A robot's joint is driven through a rubber ring that twists. This plate takes the torque from a bevel gear and passes it to the ring: 3.8 N m rated, 5.7 N m peak.

Datum: the gear-side face, z toward the rubber, angles from the cable hole.
- Gear: a 12.46 mm pilot that enters the centre by 1 mm, three M2.5 screws at 90, 180 and 270 degrees and two 3 mm dowels at 135 and 315 degrees, screws and dowels at radius 8.6 mm. The dowels carry the torque.
- Cables: a 4 mm lined hole at 0 degrees, radius 8.9 mm.
- Rubber: 33.5 x 22 mm, 6 mm high, bonded at z 3.5.
- Beyond it, a hub has two 38 degree dogs at 90 and 270 degrees, radius 6.5 to 10.8 mm. They must stop the twist at 12 degrees each way.
- A fixed bronze bush, 12.4 mm, centres the plate.
- A 42-tooth, module 0.5 sensor pinion, 28 mm away, runs at z 2.4 to 3.4.

Greased; 12 a year.

The pinion's distance fixes 70 teeth of module 0.5: 0.5 x (70 + 42) / 2 = 28 mm. That makes the plate 36 mm across. The teeth are hobbed through the whole 3.5 mm, which is simpler than a narrow band.

The plate is turned from stainless 303, then milled, drilled and hobbed. Its 12.5 mm bore rocks on the bronze bush, where aluminium would wear. Only 0.65 mm of metal stands between bore and cable hole, another reason for steel.

Four dogs of 28 degrees stand at 45, 135, 225 and 315 degrees. The gaps between them are 62 degrees, so a 38 degree dog has 12 degrees each way. They are 5.5 mm high under the 6 mm rubber and end 0.2 mm inside its bore, so they also centre it for bonding.

At the peak each dowel carries 5.7 / (2 x 0.0086) = 331 N. Its hole is blind, 3 mm deep.

The model, in FreeCAD:

```python
"""Disc plate."""

import math
import FreeCAD as App
import Part
from FreeCAD import Vector

PRESS = 0.01  # of a dowel in its hole
WAY_D = 4  # the harness's own hole through a hub, a plate or a wheel, which is lined with nylon
SPUR_M = 0.5
DISC_TEETH = 70
DISC_PLATE_T = 3.5
TWIST_DOG_R = (6.5, 10.8)
TWIST_DOG_H = 5.5
PLATE_DOGS = (45, 135, 225, 315)  # from the harness's way
PLATE_DOG_SPAN = 28
GEAR_PILOT_D = 12.5
GEAR_DOWEL = (3, 6, 2.5)  # diameter, length, depth in the disc plate; the two carry the peak torque at 330 N each, without the screws' friction
GEAR_SCREW_R = 8.6
GEAR_WAY_R = 8.9
Z = Vector(0, 0, 1)


def sin(degrees):
    return math.sin(math.radians(degrees))


def cos(degrees):
    return math.cos(math.radians(degrees))


def polar(r, degrees, z=0):
    return Vector(r * cos(degrees), r * sin(degrees), z)


def circle_of(r, count, z=0, start=0):
    return [polar(r, start + 360 * k / count, z) for k in range(count)]


def sector(r0, r1, a0, a1, z):
    middle = (a0 + a1) / 2
    return Part.Face(Part.Wire([
        Part.LineSegment(polar(r0, a0, z), polar(r1, a0, z)).toShape(),
        Part.Arc(polar(r1, a0, z), polar(r1, middle, z), polar(r1, a1, z)).toShape(),
        Part.LineSegment(polar(r1, a1, z), polar(r0, a1, z)).toShape(),
        Part.Arc(polar(r0, a1, z), polar(r0, middle, z), polar(r0, a0, z)).toShape(),
    ]))


def bore(shape, places, d, depth):
    """Holes down from each place; a negative depth goes up."""
    direction = Vector(0, 0, -1 if depth > 0 else 1)
    return shape.cut([Part.makeCylinder(d / 2, abs(depth), place, direction) for place in places])


DISC_R = SPUR_M * (DISC_TEETH + 2) / 2


def dogs(z, height, radii, angles, span):
    return [sector(*radii, angle - span / 2, angle + span / 2, z).extrude(Vector(0, 0, height)) for angle in angles]


def gap_angle(r, module, teeth, shift=0, backlash=0.08):
    """Half the angle of a 20 degree involute tooth gap at radius r, in degrees."""
    pitch = module * teeth / 2
    involute = lambda a: math.tan(a) - a
    pressure = math.acos(min(1, pitch * cos(20) / r))
    return math.degrees((math.pi / 2 - 2 * shift * math.tan(math.radians(20))) / teeth + backlash / (2 * pitch) + involute(pressure) - involute(math.radians(20)))


def spur_gaps(shape, teeth, z0, z1):
    """Cuts the teeth; a tooth stands on +x."""
    pitch = SPUR_M * teeth / 2
    radii = (pitch - 1.25 * SPUR_M, pitch, pitch + 1.1 * SPUR_M)
    right, left = [[polar(r, k * gap_angle(r, SPUR_M, teeth), z0) for r in radii] for k in (-1, 1)]
    gap = Part.Face(Part.Wire([
        Part.Arc(*right).toShape(),
        Part.LineSegment(right[-1], left[-1]).toShape(),
        Part.Arc(*reversed(left)).toShape(),
        Part.LineSegment(left[0], right[0]).toShape(),
    ]))
    cutter = gap.extrude(Vector(0, 0, z1 - z0))
    return shape.cut([cutter.rotated(Vector(), Z, (180 + 360 * k) / teeth) for k in range(teeth)])


GEAR_HOLES = circle_of(GEAR_SCREW_R, 4)[1:]
GEAR_WAYS = [Vector(GEAR_WAY_R, 0, 0)]
GEAR_DOWEL_HOLES = circle_of(GEAR_SCREW_R, 2, start=PLATE_DOGS[1])


def make_disc_plate():
    plate = Part.makeCylinder(DISC_R, DISC_PLATE_T)
    plate.rotate(Vector(), Z, 180 / DISC_TEETH)  # the seam falls in a tooth gap
    plate = spur_gaps(plate, DISC_TEETH, 0, DISC_PLATE_T)
    plate = bore(plate, [Vector()], GEAR_PILOT_D, -DISC_PLATE_T)
    plate = bore(plate, GEAR_HOLES, 2.5, -DISC_PLATE_T)
    plate = bore(plate, GEAR_WAYS, WAY_D, -DISC_PLATE_T)
    plate = bore(plate, GEAR_DOWEL_HOLES, GEAR_DOWEL[0] - PRESS, -GEAR_DOWEL[2] - 0.5)
    plate = plate.fuse(dogs(DISC_PLATE_T, TWIST_DOG_H, TWIST_DOG_R, PLATE_DOGS, PLATE_DOG_SPAN))
    return plate.removeSplitter()


result = make_disc_plate()
Part.show(result)
```
